One shaft carries a servo motor's whole rotor. Stations count rearward from the flange face.

- Customer's end: 19 k6, from -40 to 0, M6 centre thread, no key.
- Seal sleeve, bore 19.97 mm: 0 to 10.8. Circlip DIN 471 20 x 1.2: 10.8 to 12.
- Bearing 6204: 12 to 26. Bearing 6203: 233 to 245, pushed on from the rear.
- Rotor core, bore 25 mm: 82 to 202, with a key 8 x 7 x 110. Pressed rings, bore 24.89 mm and 6 mm wide, lie against both its ends. All go on from the rear.
- An 18 mm hole in the rear wall: 247 to 251.
- Feedback hub, bore 12 mm: starts at 258 against a step, with an M4 set screw at 262, in line with the key.

The belt pulls with 650 N at -20. Torque peaks at 32 Nm, speed is 2,000 rpm. A pulley hub drawn up by the M6 screw pushes rearward through sleeve, clip and bearing. 6,000 a year.

The parts go on from both ends, so the diameters fall away from a 28 mm collar. The collar stops the front bearing on one side and the core's first ring on the other, and takes the push of the pulley hub.

Bending is the main load, as it reverses with every turn. The weakest place under it is the notch of the 19 mm circlip groove, up to 32 mm from the belt: 650 × 32 / 673 = 31 MPa before the notch factor. Plain C45 bears that even if it trebles, so the shaft needs no hardening. It is turned from each end, and its seats are ground between centres.

For the grinding, the M6 hole's cone is the front centre, and the rear end has a centre hole DIN 332 A 2.5 x 5.3. The step behind the front bearing has a radius of 0.6 mm, as bending there reaches 650 × 39 × 213 / 220 / 787 = 31 MPa too; left sharp, it could be weaker than the groove. The bearing's 1 mm corner clears the radius.

Bearing seats stand 0.01 mm over the bearings' bores. The core's seat is 24.96 mm, which leaves a film for retaining compound. Behind the rear bearing the shaft drops to 16 mm to pass the wall, then to 11.96 mm for the hub. A flat 1 mm deep takes the set screw and fixes the hub's angle to the keyway.

The model, in build123d:

```python
"""Shaft."""

from math import radians, tan
from build123d import *

JOURNAL = 0.01  # k5 journals stand over their bearings' bores by this, and the k6 shaft end over 19 mm
SLIP = 0.04  # play of glued and clamped seats
LEAD_IN = 0.5
PITCH = {3: 0.5, 4: 0.7, 5: 0.8, 6: 1, 10: 1}
FRONT_BEARING, FRONT_BEARING_Z = (20, 47, 14, 28.6), 12  # 6204-2RS
REAR_BEARING, REAR_BEARING_Z = (17, 40, 12, 24.4), 233  # 6203-2RS
CLIP_GROOVE_D = 19
CLIP_GROOVE_W = 1.3
STACK_Z, STACK_L = 82, 120
CORE_BORE = 25
RING_W = 6
KEY_W, KEY_H, KEY_L, KEY_DEPTH = 8, 7, 110, 4  # DIN 6885 A
SHAFT_D, SHAFT_L, SHAFT_CHAMFER = 19, 40, 1.5
CENTRE_M, CENTRE_THREAD, CENTRE_DEPTH, CENTRE_MOUTH = 6, 16, 21, 9.6
REAR_CENTRE_D, REAR_CENTRE_MOUTH, REAR_CENTRE_DEPTH = 2.5, 5.3, 4.6  # DIN 332 A 2.5 x 5.3
COLLAR_D, REAR_SHOULDER_D, PASS_D = 28, 22, 16
COLLAR_FILLET = 0.6  # clears the front bearing's 1 mm corner
TAIL_D, TAIL_Z, TAIL_END_Z, FLAT_DEPTH, FLAT_L = 12, 258, 298, 1, 6
PLUG_Z = 262
STACK_END_Z, MIDDLE_Z = STACK_Z + STACK_L, STACK_Z + STACK_L / 2
CAP_Z = FRONT_BEARING_Z + FRONT_BEARING[2]
WAVE_Z = REAR_BEARING_Z + REAR_BEARING[2]
CORE_SEAT_D = CORE_BORE - SLIP
KEY_FLOOR = CORE_BORE / 2 - KEY_DEPTH
SHAFT_STEPS = [  # diameter, and the station at which it ends
    (SHAFT_D + JOURNAL, 0),
    (FRONT_BEARING[0] + JOURNAL, CAP_Z),
    (COLLAR_D, STACK_Z - RING_W),
    (CORE_SEAT_D, STACK_END_Z + RING_W),
    (REAR_SHOULDER_D, REAR_BEARING_Z),
    (REAR_BEARING[0] + JOURNAL, WAVE_Z),
    (PASS_D, TAIL_Z),
    (TAIL_D - SLIP, TAIL_END_Z),
]


def slope(angle):
    return tan(radians(angle))


def half_section(*points):
    """A closed outline of (radius, z) points, to be revolved about Z."""
    with BuildSketch(Plane.XZ) as sketch:
        Polygon(*points, align=None)
    return sketch.sketch


def ring_section(outside, bore, z0, z1, edge=0.0):
    with BuildSketch(Plane.XZ) as sketch:
        with Locations((bore / 2, z0)):
            Rectangle((outside - bore) / 2, z1 - z0, align=Align.MIN)
        if edge:
            chamfer(sketch.vertices(), edge)
    return sketch.sketch


def tapped_hole(size, thread, drilled):
    """The room of a blind tapped hole with its drill point, from z = 0 down."""
    core = (size - PITCH[size]) / 2
    with BuildPart() as hole:
        revolve(half_section((0, 0), (size / 2, 0), (size / 2, -thread), (core, -thread), (core, -drilled), (0, -drilled - core * slope(20))))
    return hole.part


def shaft_outline(steps):
    """Front to rear, with a chamfer on each step."""
    points = [(steps[0][0] / 2 - SHAFT_CHAMFER, -SHAFT_L), (steps[0][0] / 2, SHAFT_CHAMFER - SHAFT_L)]
    for (d, z), (after, _) in zip(steps, steps[1:]):
        edge = 0.3
        if abs(after - d) < 2:  # a small step is a ramp
            points += [(d / 2, z), (after / 2, z + 1)]
        elif after > d:
            points += [(d / 2, z), (after / 2 - edge, z), (after / 2, z + edge)]
        else:
            points += [(d / 2, z - edge), (d / 2 - edge, z), (after / 2, z)]
    d, z = steps[-1]
    return points + [(d / 2, z - LEAD_IN), (d / 2 - LEAD_IN, z)]


with BuildPart() as shaft:
    revolve(half_section((0, -SHAFT_L), *shaft_outline(SHAFT_STEPS), (0, TAIL_END_Z)))
    # Radius between the front bearing's seat and the collar
    collar_edges = shaft.edges().filter_by(GeomType.CIRCLE).filter_by(lambda e: abs((e @ 0).Z - CAP_Z) < 0.01)
    fillet(collar_edges.sort_by(SortBy.RADIUS)[0], COLLAR_FILLET)
    revolve(ring_section(COLLAR_D, CLIP_GROOVE_D, FRONT_BEARING_Z - CLIP_GROOVE_W, FRONT_BEARING_Z), mode=Mode.SUBTRACT)
    with Locations(Plane((0, 0, -SHAFT_L), z_dir=(0, 0, -1))):
        add(tapped_hole(CENTRE_M, CENTRE_THREAD, CENTRE_DEPTH), mode=Mode.SUBTRACT)
    revolve(half_section((0, -SHAFT_L), (CENTRE_MOUTH / 2, -SHAFT_L), (0, CENTRE_MOUTH / 2 * slope(60) - SHAFT_L)), mode=Mode.SUBTRACT)
    # Rear centre for grinding
    core, mouth = REAR_CENTRE_D / 2, REAR_CENTRE_MOUTH / 2
    revolve(half_section((0, TAIL_END_Z), (mouth, TAIL_END_Z), (core, TAIL_END_Z - (mouth - core) * slope(60)), (core, TAIL_END_Z - REAR_CENTRE_DEPTH),
                         (0, TAIL_END_Z - REAR_CENTRE_DEPTH - core * slope(30))), mode=Mode.SUBTRACT)
    # Keyway for the rotor core
    with BuildSketch(Plane.YZ.offset(-KEY_FLOOR)):
        with Locations((0, MIDDLE_Z)):
            SlotOverall(KEY_L, KEY_W, rotation=90)
    extrude(amount=-KEY_H, mode=Mode.SUBTRACT)
    # Flat for the feedback hub's set screw
    with Locations((FLAT_DEPTH - TAIL_D / 2, 0, PLUG_Z)):
        Box(TAIL_D, TAIL_D, FLAT_L, align=(Align.MAX, Align.CENTER, Align.CENTER), mode=Mode.SUBTRACT)

result = shaft.part
```
